A robot leg joint delivers 28 N m at its peak through this rotating piece, from the gear carrier at its back to a bracket at its front. Counted back from the bracket's face, a 30 × 41 × 5 mm crossed roller bearing lies at 2 to 7 mm, its inner ring 35 mm across outside, with a loose spacer ring in front, ground to stand 0.02 mm proud of the face under the bracket, that the bracket presses against it; the gear carrier's plate begins at 8 mm, and its 8 mm hexagon reaches forward to the face. The bracket has a 12 mm bore for centring, six M3 screws on a 22 mm circle, tightened to 2 N m, and two sliding holes for 3 mm dowels on the same circle. 1,200 are made a year, and there must be no play in the bearing.

Torque, threads and a bearing journal all meet in a disc 8 mm thick, so it is 42CrMo4, turned, tapped, broached and then ground on the journal.

- **Bearing:** the journal is 30.004 mm, a light press fit. A 33 mm collar, 1 mm thick, backs the inner ring without reaching the outer one, so the bracket's screws clamp the ring between collar and spacer.
- **Drive:** the hexagon is broached right through, with an 8.2 mm relief bore that leaves the tool only the corners to cut. In the 11.96 mm pilot, 1.4 mm of wall remains outside those corners.
- **Bracket:** 2 N m gives an M3 screw about 3.3 kN. Six of them, at a friction of 0.15 and a radius of 11 mm, hold 33 N m, more than the peak. Two dowels, pressed 5 mm deep, back them up in shocks.

The model, in FreeCAD:

```python
"""Leg output flange."""

import math
import FreeCAD as App
import Part
from FreeCAD import Vector

LEAD_IN = 0.3
SLIP = 0.04
OUT_JOURNAL = 0.004
DOWEL, DOWEL_OUT = (3, 8), 3
DOWEL_DRILL = 2.8
DOWEL_SEAT = 2.99
GAP = 1
PILOT_H = 2
LIP, OUT_BEARING_W, COLLAR = 1, 5, 1


def polar(radius, angle):
    return radius * math.cos(math.radians(angle)), radius * math.sin(math.radians(angle))


gear_l = 20.5
flange_d = 30
pilot_d = 12
bolt_circle = 22
bolt_count = 6
dowel_angle = 0
hex_size = 8

bearing_z = -GAP - LIP - OUT_BEARING_W
bolts = [polar(bolt_circle / 2, 90 - 360 * k / bolt_count) for k in range(bolt_count)]
dowels = [polar(bolt_circle / 2, dowel_angle + a) for a in (0, 180)]


def turned(profile):
    points = [Vector(x, 0, z) for x, z in profile]
    face = Part.Face(Part.makePolygon(points + points[:1]))
    return face.revolve(Vector(0, 0, 0), Vector(0, 0, 1), 360)


def dowel_seat():
    """Reamed blind, with the drill going on beyond it."""
    r, drill, depth = DOWEL_SEAT / 2, DOWEL_DRILL / 2, DOWEL[1] - DOWEL_OUT
    return turned([(0, 0), (r + LEAD_IN, 0), (r, -LEAD_IN), (r, -depth),
                   (drill, -depth), (drill, -depth - 1), (0, -depth - 1)])


def flange_profile():
    pilot, body, c = (pilot_d - SLIP) / 2, (flange_d + OUT_JOURNAL) / 2, LEAD_IN
    return [(pilot - c, PILOT_H), (pilot, PILOT_H - c), (pilot, 0), (body - c, 0), (body, -c),
            (body, bearing_z), (body + 1.5, bearing_z), (body + 1.5, bearing_z - COLLAR)]


part = turned([(0, PILOT_H), *flange_profile(), (0, bearing_z - COLLAR)])

corner_r = hex_size / 2 / math.cos(math.radians(30))
corners = [Vector(*polar(corner_r, 60 * k), -gear_l) for k in range(6)]
hexagon = Part.Face(Part.makePolygon(corners + corners[:1])).extrude(Vector(0, 0, 2 * gear_l))
relief = Part.makeCylinder(hex_size / 2 + 0.1, 2 * gear_l, Vector(0, 0, -gear_l))
part = part.cut(hexagon.fuse(relief))

for x, y in bolts:
    part = part.cut(Part.makeCylinder(1.5, 2 * gear_l, Vector(x, y, -gear_l)))
for x, y in dowels:
    part = part.cut(dowel_seat().translated(Vector(x, y, 0)))

result = part.removeSplitter()
Part.show(result)
```
